- Job: holds the fixed upper pin of a hydraulic tilt cylinder on the mast of a glass lifter.
- Datum is the pin's axis, which runs sideways, 16 mm behind the mast's back face.
- The mast's post there is box tube, 30 mm wide with a 3 mm wall. It also serves as a vacuum tank, so it may not be pierced. A top beam with its back face in the same plane spans 97 to 147 mm above the axis.
- The pin has a spigot 15.9 mm in diameter and 12 mm long, and a 28 mm collar that seats in the plane of the mast's outer side.
- The cylinder pushes or pulls nearly vertically, 26 mm outside that plane: 7.8 kN in use, 11.3 kN at the relief valve.
- A cover's gasket comes within 20 mm of the mast's outer side.
- Outdoors; 60 a year.

With 20 mm between the gasket and the mast's outer side, 19 mm plate is the thickest that fits. It takes the whole 12 mm spigot. I plasma-cut the ear from S355 and weld it edge-on to the mast, flush with the outer side. The force then enters near the post's side wall instead of the middle of a thin face, and nothing pierces the tank.

The plate ends 1 mm from the gasket, so a fillet on the inner side would lift the gasket off the mast, and a square edge there would leave no groove for a flush weld. Both long edges of the root therefore have a 5 mm bevel at 45°; the grooves are welded full and dressed flush, on the outer side also for the pin's collar, which laps the weld by 3 mm.

The cylinder sits 35.5 mm from the plate's middle, so it twists the ear: 11.3 kN × 35.5 mm = 401 Nm. The root is 177 mm long, from 30 mm below the pin to the top of the beam, and the twist gives only about 20 MPa there. That length also ties the ear to the stiff top beam, not just to the 3 mm post. The outline tapers below the pin and at the top. The 16 mm hole is drilled right through, and cleared with a reamer once the root is welded, as the groove ends 3 mm from it.

The model, in OpenSCAD:

```openscad
// Cylinder ear. About the top pin.

$fn = 96;

T19 = 19.05;
SPIGOT_D = 16;
ROOT_BEVEL = 5;
TOP_PIN = [299, 531];
MAST_X = 183;
MAST_DEEP = 100;
MAST_TOP = 678;
MAST_BACK = MAST_X + MAST_DEEP;

front = MAST_BACK - TOP_PIN[0];
top = MAST_TOP - TOP_PIN[1];
bottom = -30;
eps = 0.01;

module profile() {
    difference() {
        polygon([
            [front, bottom], [8, bottom], [28, -12], [36, 30],
            [36, top - 26], [front + 6, top], [front, top]
        ]);
        circle(d = SPIGOT_D);
    }
}

// grooves for the root's welds, which are dressed flush
module root_bevels() {
    side = ROOT_BEVEL * sqrt(2);
    for (z = [0, T19])
        translate([front, (bottom + top) / 2, z])
            rotate([0, 45, 0])
                cube([side, top - bottom + 2 * eps, side], center = true);
}

difference() {
    linear_extrude(height = T19) profile();
    root_bevels();
}
```
